- Job: front end of a 42 mm gearmotor. It carries the output bearings and bolts to the machine.
- Datum: mounting face z = 0, z into the gearbox.
- Machine: 25 mm pilot socket, deeper than the 2 mm long pilot; four M4 screws on a 32 mm circle, at 0, 90, 180 and 270°, reaching z = 8.
- Bearings: two 8 × 22 × 7, at z = 0.6 to 7.6 and 10.5 to 17.5, a spacer between their outer rings. A 22 × 1 bore circlip (DIN 472) lies in front. Only outer rings (inside 17.5 mm) may be touched.
- Gear housing: 42 mm outside, starts at z = 12, bore 37.5 mm and 8.5 deep. Four M3 screws enter radially at z = 16, at 45° to the M4, their tips at radius 14.9.
- A 29 mm disc spins from z = 19.8.
- Loads: 669 N and 419 N radially at the bearings, 150 N axially, 3.5 Nm.
- Dusty indoor air. 20,000 a year.

The bearings' centres are only 9.9 mm apart, so any play in their seat becomes tilt at the gears. The bore is therefore 21.995 mm, the middle of K7, and pilot, bore and spigot are turned in one chucking so that they share an axis. Turning from 6061-T6 bar suits this round piece.

A lip 1.5 mm thick with an 18.5 mm hole stops the inner bearing. It touches only the outer ring. The circlip's groove, 23 mm across, closes the other end.

The spigot is 37.46 mm across and 7 mm long, which gives 0.04 mm of play in the housing. It ends at z = 19, 0.8 mm short of the spinning disc.

The M4 threads are 8 mm deep in holes drilled 10 mm. The radial M3 holes are blind and stop about 1.4 mm short of the bearing bore, so they let no dust through.

CAD program (CadQuery, mm):

```python
"""Output flange."""

from math import radians, tan
import cadquery as cq

BODY_D = 42
FLANGE_L = 12
PILOT_D, PILOT_L, NOSE_CHAMFER = 25, 2, 2.5
ROW_INSET, RADIAL_ANGLES = 4, (45, 135, 225, 315)
SEAM, LEAD_IN, CORNER_R = 0.2, 0.4, 0.2
SPIGOT_PLAY = 0.04
M3 = (3, 0.5)
M4 = (4, 0.7)
DRILL_POINT = 118
RADIAL_THREAD, RADIAL_DRILL = 4.8, 5.6
BOLT_CIRCLE = 32  # the M4 mounting screws
MOUNT_ANGLES, MOUNT_THREAD, MOUNT_DRILL = (0, 90, 180, 270), 8, 10
RING_SEAT_D = 37.5
OUT_BEARING = (8, 22, 7)  # 608
OUT_BEARING_X = 0.6
SPACER_L = 2.9
SHOULDER_D = 18.5
FLANGE_SPIGOT_L = 7
OUT_SEAT_D = OUT_BEARING[1] - 0.005  # the middle of K7: play here would let a side load tilt the shaft and its gears
BORE_CLIP_GROOVE, BORE_CLIP_T = 23, 1  # DIN 472, 22 x 1
GROOVE_PLAY = 0.1
INNER_BEARING_X = OUT_BEARING_X + OUT_BEARING[2] + SPACER_L
CARRIER_X = INNER_BEARING_X + OUT_BEARING[2]
BORE_CLIP_X = OUT_BEARING_X - BORE_CLIP_T


def cylinder(d, z, length):
    """A cylinder about z, from z upward."""
    return cq.Workplane("XY", origin=(0, 0, z)).circle(d / 2).extrude(length)


def blind_thread(thread, depth, drilled):
    """A blind tapped hole with its mouth at z = 0."""
    r, core = thread[0] / 2, (thread[0] - thread[1]) / 2
    point = core / tan(radians(DRILL_POINT / 2))
    return (
        cq.Workplane("XZ")
        .polyline([(0, 0), (r, 0), (r, -depth), (core, -depth), (core, -drilled), (0, -drilled - point)])
        .close()
        .revolve(360, (0, 0, 0), (0, 1, 0))
    )


spigot_d = RING_SEAT_D - SPIGOT_PLAY

body = (
    cylinder(BODY_D, 0, FLANGE_L)
    .faces("<Z").edges().chamfer(NOSE_CHAMFER)
    .faces(">Z").edges().chamfer(SEAM)
)
pilot = cylinder(PILOT_D, -PILOT_L, PILOT_L).faces("<Z").edges().chamfer(SEAM)
spigot = cylinder(spigot_d, FLANGE_L, FLANGE_SPIGOT_L).faces(">Z").edges().chamfer(LEAD_IN)

flange = (
    body.union(pilot).union(spigot)
    .edges("%CIRCLE")
    .filter(lambda e: abs(e.Center().z) < 1e-3 and abs(e.radius() - PILOT_D / 2) < 1e-3)
    .fillet(CORNER_R)
)

# bored bearing seat with its lead-in
seat = cylinder(OUT_SEAT_D, -PILOT_L, CARRIER_X + PILOT_L).faces(">Z").edges().fillet(CORNER_R)
flange = (
    flange.cut(cylinder(SHOULDER_D, -PILOT_L, PILOT_L + FLANGE_L + FLANGE_SPIGOT_L))
    .cut(seat)
    .faces("<Z").edges(cq.selectors.RadiusNthSelector(0)).chamfer(LEAD_IN)
    .cut(cylinder(BORE_CLIP_GROOVE, BORE_CLIP_X - GROOVE_PLAY, BORE_CLIP_T + GROOVE_PLAY))
)

mount_hole = (
    blind_thread(M4, MOUNT_THREAD, MOUNT_DRILL)
    .rotate((0, 0, 0), (1, 0, 0), 180)
    .translate((BOLT_CIRCLE / 2, 0, 0))
)
for angle in MOUNT_ANGLES:
    flange = flange.cut(mount_hole.rotate((0, 0, 0), (0, 0, 1), angle))

radial_hole = (
    blind_thread(M3, RADIAL_THREAD, RADIAL_DRILL)
    .rotate((0, 0, 0), (0, 1, 0), 90)
    .translate((spigot_d / 2, 0, FLANGE_L + ROW_INSET))
)
for angle in RADIAL_ANGLES:
    flange = flange.cut(radial_hole.rotate((0, 0, 0), (0, 0, 1), angle))

result = flange
```
